Design the housing between a strain wave gear's fixed ring and the output bearing of a robot wrist joint. Distances run forward from the ring's front face.

- Fixed ring: ground spigot 37.49 mm across, from 0 to 5, which must centre your part. A 1 mm O-ring lies round its root.
- Motor housing: its skirt, bored 50 mm, reaches over you to 1.9. A trim ring 53 mm outside follows, to 5.4.
- Turning gear cup: 35.4 mm across and flexing, rounded at its front end, to 18.5. A 29.1 mm disc joins it to the bearing.
- Crossed roller bearing 36 x 5, from 19.9. A clamp cap, 53 mm outside, presses its outer ring through a shim and stops 0.05 short of your front face at 23.4; flange sealant closes this gap.
- Six M3 screws on a 44 mm circle, from 0°, pass through everything from the front.

The bearing passes on about 12 Nm of tilt. Grease inside. 400 a year.

Spigot and bearing must share one axis, so I turn the case from 6061-T6 and bore both seats in one chucking. It is anodised black with both seats masked: a coat of 0.01 mm grows about 0.005 mm on each wall, and would take up the rear seat's play.

The rear seat fits the spigot with 0.01 mm of play. In front of the ring's face a recess 0.8 mm deep squeezes the 1 mm O-ring by a fifth. The neck is 49.9 mm, free of the 50 mm skirt, so it doesn't compete with the spigot; it only carries the trim ring.

The cup turns in a 37 mm bore. This closes at 45° to a 32.6 mm lip, which backs the bearing's outer ring and clears the disc. The bearing enters by 3.5 mm, and the cap clamps the rest.

The screws pass in 3.4 mm holes. The thinnest place is 0.35 mm, between these and the O-ring's recess.

The model, in build123d:

```python
"""Gear case 53. It is centred on the circular spline's spigot, round whose root the O-ring lies.
z points forward; the circular spline is the brief's fixed ring, and its front face, the brief's zero, lies at z = 51.6."""

import math
from types import SimpleNamespace as Sizes
from build123d import *

SPEED = 180
RATIO = 100
EFFICIENCY = 0.8
PILOT = 1  # depth of the recess that centres a servo's rear or its output flange
NECK_PLAY = 0.1  # the gear case's neck only carries the bright ring, and stays clear of the motor housing's skirt
SEAM = 0.5  # running gap in front of each servo
LEAD = 0.3  # lead-in chamfer
DRAW = 0.02  # the thrust disc springs so far on the roller bearing's inner ring, until its screws seat it on the flange
INNER_SHIM = 0.2  # between that ring and the flange's shoulder; it is chosen to the measured stack, and so sets the draw
METRIC = {m: Sizes(pitch=p, clear=c, coarse=w, sink=s, head=h, key=k) for m, p, c, w, s, h, k in (
    (2, 0.4, 2.4, 2.6, 4.2, 3.8, 1.5), (3, 0.5, 3.4, 3.6, 6, 5.5, 2.5), (4, 0.7, 4.5, 4.8, 7.5, 7, 3), (5, 0.8, 5.5, 5.8, 10, 8.5, 4), (6, 1, 6.6, 7, 11, 10, 5))}
HEAD_ROOM = 0.3  # a sunk head lies this far under the face


def spaced(count, first=0):
    return [first + k * 360 / count for k in range(count)]


PAIRED = [a + b for a in spaced(4) for b in (30, 60)]  # eight holes that leave the way free for a bracket's wall


def bolts(m, length, r, angles, grip=None):
    """A circle of socket screws; grip is the length of thread that they engage."""
    return Sizes(m=m, length=length, r=r, angles=angles, grip=grip)


FLOOR, SPIGOT = 4, 2.5  # floor of the rear housing, and how far it enters the motor housing
BALL_WIDTH = 5
ROTOR_STOP, PARTITION = 0.8, 0.8  # collar on the shaft; wall between the front ball bearing and the input seal
SEAL_WIDTH = 3
CORD_SEAT = 0.8
CORD_GROOVE = 1.2
SPLINE_PILOT = 5  # the circular spline's ground spigot, as wide as the O-ring's bore, which centres the gear case
DISC_STEP, PIN_SUNK, PIN_ROOM = 2, 0.1, 0.6  # the thrust disc enters the roller bearing so far; room behind and before the flexspline's pins
NUT_THREAD = 4
BRAKE_WIDTH = 9
HEAD_BOARD = 1
BOARD = 1.6
HEAD_POST = 6
BOARD_POST = 4
HUB_PILOT = 4.75
SHAFT_END = 1.3
TUBE_END = -8
POSTS = spaced(3)
TUBE_STOP = 1


def connector(name, amps, ways, pitch, long, wide, high, mated, rows=2):
    """A plug and socket: amperes a pin, pins a row, the socket's body, and the height with the plug in."""
    return Sizes(name=name, amps=amps, ways=ways, rows=rows, pitch=pitch, long=long, wide=wide, high=high, mated=mated, wall=min(0.6, wide / 5), floor=min(1.5, high / 3.5))


BIG = Sizes(name="large", shaft=17, ball=26, bearing="6803", hub=20, tube=13, journal=12, steady=18, steady_name="6701", head=60, post=25, code=42, track=14.5, board=66,
            lead_hole=8.5, lead_d=1.7, notch=13, notch_r=28.5, bus_r=23, motor_r=19, legs=POSTS,
            bus=connector("Micro-Fit 3.0", 8.5, 6, 3, 21.7, 7.4, 9.9, 17.6), motor=connector("Micro-Fit 3.0", 8.5, 5, 3, 18.7, 7.4, 9.9, 17.6))
LITTLE = Sizes(name="small", shaft=15, ball=24, bearing="6802", hub=18, tube=11, journal=10, steady=15, steady_name="6700", head=39, post=17, code=29, track=9, board=40.5,
               lead_hole=5.6, lead_d=1.1, notch=8, notch_r=15.5, bus_r=14.5, motor_r=10, legs=POSTS[1:],  # no leg of the anchor where the harness comes in
               bus=connector("JST PHD", 3, 6, 2, 13.9, 5, 6.5, 8.8), motor=connector("JST PHD", 3, 5, 2, 11.9, 5, 6.5, 8.8))


def servo(**sizes):
    """A servo's sizes, with the levels along its axis worked out: z = 0 at the wall behind it, z = length at the bracket that it turns."""
    s = Sizes(**sizes)
    s.r = s.od / 2
    s.split = s.floor - SPIGOT
    s.stack0 = s.floor + s.motor.head + 0.5
    s.stack1 = s.stack0 + s.motor.stack
    s.shield = s.stack1 + s.motor.head + 0.5
    s.ball1 = s.stack1 + ROTOR_STOP + 0.5
    s.seal0 = s.ball1 + BALL_WIDTH + PARTITION
    s.spline0 = s.seal0 + SEAL_WIDTH + CORD_SEAT
    s.spline1 = s.spline0 + s.gear.width
    s.boss = s.spline1 + s.gear.cup
    s.roller1 = s.roller0 + s.roller.width
    s.cap0 = s.roller1 - s.pocket
    s.front, s.face = s.length - SEAM, s.length + PILOT
    s.ball0 = s.floor + 2 - BALL_WIDTH
    s.flange0, s.shoulder = s.roller0 + DISC_STEP + DRAW, s.roller1 + INNER_SHIM
    s.heel = min(s.roller.pitch - 1, s.flange - 2)  # the inner shim's outside: it bears on the inner ring alone
    s.brake_notch = s.lead - s.kit.lead_d - 0.6
    s.brake0 = s.floor - FLOOR - BRAKE_WIDTH
    s.head0 = s.brake0 - HEAD_POST - HEAD_BOARD
    s.board0 = s.head0 - BOARD_POST - BOARD
    s.shaft0, s.shaft1 = s.brake0 + SHAFT_END, s.spline1 + NUT_THREAD - 0.5
    s.journal0, s.journal1 = s.brake0 + HUB_PILOT, s.spline1 - 1
    s.tube0, s.tube1 = s.brake0 + TUBE_END, s.face - TUBE_STOP
    s.gear_seat = s.spline0 - s.gear_bolts.grip + s.gear_bolts.length
    s.rear_seat = s.rear_bolts.m + HEAD_ROOM - s.wall
    s.rear_bolts.grip = s.rear_seat + s.rear_bolts.length - s.split
    s.boss_wall = round(0.084 * s.gear.pd, 1)
    s.cup_seat = s.boss - s.boss_wall - s.washer
    s.cup_bolts.grip = s.cup_seat + s.cup_bolts.length - s.roller0 - DISC_STEP
    s.pin0 = s.boss - s.boss_wall + PIN_SUNK
    s.pin_hole = s.pin0 + s.pins.length + PIN_ROOM - s.flange0
    s.out_seat = s.face - s.out_bolts.grip + s.out_bolts.length
    s.rated = min(round(s.motor.nm * RATIO * EFFICIENCY), s.gear.mean)
    s.peak = min(round(s.motor.peak * RATIO * EFFICIENCY), s.gear.peak)
    per_amp = s.motor.nm / (math.sqrt(2) * s.motor.amps)  # N m for an ampere of a phase's crest
    s.crest = round(s.peak / (RATIO * EFFICIENCY) / per_amp, 1)  # amperes at the axis's peak torque
    s.emf = round(math.sqrt(3) * per_amp / 1.5 * math.radians(SPEED * RATIO), 1)  # crest volts between two leads at top speed
    return s


LARGE = servo(
    od=88, length=108, wall=10, foot=56.5, fins=(24.5, 19), band=(68, 72.5),
    kit=BIG, floor=11.7, room=72, lead=30, roller0=90.5, pocket=2.5, gap=0.05, shim=0.2, flange=57, seal=(64, 3.5), oring=67, washer=2, dowel=3, dowel_at=90, window=28, opening=72, passage=22,
    motor=Sizes(od=75, air=50, bore=38, stack=30, head=3.5, coil=68.5, slots=18, poles=20, nm=1.35, peak=3.9, amps=9, ohms=0.18, grams=(410, 90, 155)),
    brake=Sizes(od=69, nm=1.7, grams=(220, 20)),
    gear=Sizes(size=25, od=85, width=10, cup=21.8, pd=63.5, boss=40, bore=20, nm=67, mean=108, peak=157, grams=(210, 84, 126)),
    roller=Sizes(bore=40, od=65, width=10, pitch=52, d=3.8, kn=10.6, kind="split outer ring", grams=(92.7, 67.3)),
    gear_bolts=bolts(4, 50, 37.5, spaced(12), 6.4), cup_bolts=bolts(4, 16, 15, spaced(8)), pins=Sizes(d=4, length=16, r=15, angles=spaced(4, 22.5)),
    rear_bolts=bolts(4, 25, 40.5, PAIRED), out_bolts=bolts(5, 10, 24, PAIRED, 5))
MEDIUM = servo(
    od=63, length=86, wall=8, foot=37.5, fins=(28.5, 12), band=(55.5, 59),
    kit=LITTLE, floor=13.7, room=51, lead=22, roller0=72, pocket=1.5, gap=0.2, shim=0, flange=40, seal=(46, 3), oring=47, washer=1.5, dowel=2.5, dowel_at=90, window=26, opening=49, passage=20,
    motor=Sizes(od=51, air=33, bore=25, stack=15, head=2.5, coil=47.5, slots=12, poles=14, nm=0.5, peak=1.3, amps=4.2, ohms=0.9, grams=(145, 35, 41)),
    brake=Sizes(od=49, nm=0.55, grams=(105, 10)),
    gear=Sizes(size=17, od=60, width=6.5, cup=21.4, pd=43.2, boss=27.2, bore=11, nm=24, mean=39, peak=54, grams=(75, 30, 45)),
    roller=Sizes(bore=32, od=60, width=8, pitch=42.5, d=4, kn=7.5, kind="drilled outer ring", grams=(72, 44)),  # it bears a tilt of 159 N m
    gear_bolts=bolts(3, 45, 27, spaced(12), 5.5), cup_bolts=bolts(3, 12, 9.5, spaced(6)), pins=Sizes(d=3, length=12, r=10.5, angles=spaced(3, 30)),
    rear_bolts=bolts(3, 25, 28.5, [side * a for side in (1, -1) for a in (40, 70, 110, 150)]), out_bolts=bolts(4, 8, 16, spaced(6, 30), 4))
SMALL = servo(
    od=53, length=82.5, wall=7, foot=34.5, fins=(28.5, 11), band=(53.5, 57),
    kit=LITTLE, floor=23.7, room=41.5, lead=17, roller0=71.5, pocket=1.5, gap=0.05, shim=0.2, flange=32, seal=(36, 2.5), oring=37.5, washer=1.5, dowel=2.5, dowel_at=120, window=16, opening=39,
    motor=Sizes(od=41, air=27, bore=20, stack=8, head=2.5, coil=38.4, slots=12, poles=14, nm=0.2, peak=0.5, amps=2.7, ohms=0.92, grams=(51, 21, 16)),
    brake=Sizes(od=39, nm=0.25, grams=(62, 6)),
    gear=Sizes(size=14, od=50, width=6, cup=18.5, pd=35.6, boss=23, bore=11, nm=7.8, mean=11, peak=28, grams=(45, 18, 27)),
    roller=Sizes(bore=25, od=36, width=5, pitch=30.5, d=2, kn=2.4, kind="super slim", grams=(11, 9)),
    gear_bolts=bolts(3, 40, 22, spaced(6), 6.5), cup_bolts=bolts(3, 12, 8.5, spaced(6)), pins=Sizes(d=2.5, length=10, r=9, angles=spaced(3, 30)),
    rear_bolts=bolts(3, 35, 23.5, spaced(6, 30)), out_bolts=bolts(3, 8, 13.2, PAIRED, 4))
LARGE.foot_bolts, MEDIUM.foot_bolts, SMALL.foot_bolts = LARGE.out_bolts, bolts(4, 12, 22, PAIRED, 6.8), SMALL.out_bolts
LARGE.hollow, MEDIUM.hollow, HOLLOW_ROOT = 62, 44, 4  # under its cap an output bracket's cheeks are solid, up to a hollow round the screws with a fillet at its floor
DOWN = (Align.CENTER, Align.CENTER, Align.MAX)


def half_section(*corners):
    """A half section in XZ. A corner is (r, z), (r, z, chamfer) or (r, z, -fillet radius)."""
    with BuildSketch(Plane.XZ) as sketch:
        with BuildLine():
            Polyline(*[c[:2] for c in corners], close=True)
        make_face()
        for r, z, size in (c for c in corners if len(c) > 2):
            corner = sketch.vertices().sort_by_distance((r, z, 0))[0]
            chamfer(corner, size) if size > 0 else fillet(corner, -size)
    return sketch.sketch


def polar(r, angle, z=0):
    return Vector(r * math.cos(math.radians(angle)), r * math.sin(math.radians(angle)), z)


def facing(r, angles, z, way=1):
    """Places on a circle, on a face that looks along +z (way 1) or -z (way -1)."""
    return [Pos(polar(r, a, z)) * Rot(0 if way > 0 else 180, 0, 0) for a in angles]


def drilled(d, depth):
    Cylinder(d / 2, depth, align=DOWN, mode=Mode.SUBTRACT)


def case_top(s):
    """The face on which the gear screws enter the case."""
    return s.cap0 if s.shim else s.roller0


def case_room(s):
    """Radius of the room round the flexspline."""
    return s.gear.pd / 2 + 0.7


def case_pilot(s):
    """From and to, of the gear case's seat on the circular spline."""
    return s.spline1 + CORD_SEAT, s.spline1 + SPLINE_PILOT + 0.5


s = SMALL

b, neck, room, lip = s.gear_bolts, (s.gear.od - NECK_PLAY) / 2, case_room(s), round(s.roller.od / 2 - s.roller.width / 3, 1)
pilot, relief, (mouth, floor) = s.oring / 2, s.oring / 2 + CORD_GROOVE, case_pilot(s)
ledge = [(lip, s.roller0), (lip, s.boss + 0.5), (room, s.boss + 0.5 - room + lip)] if lip < room else [(room, s.roller0)]
with BuildPart() as part:
    revolve(half_section(
        (relief, s.spline1), (neck, s.spline1, LEAD), (neck, s.band[1]), (s.r, s.band[1]), (s.r, s.cap0), (s.roller.od / 2, s.cap0, LEAD), (s.roller.od / 2, s.roller0),
        *ledge, (room, floor), (pilot, floor), (pilot, mouth, LEAD), (relief, mouth)), axis=Axis.Z)
    with Locations(*facing(b.r, b.angles, case_top(s))):
        drilled(METRIC[b.m].clear, case_top(s) - s.spline1)

result = part.part
```
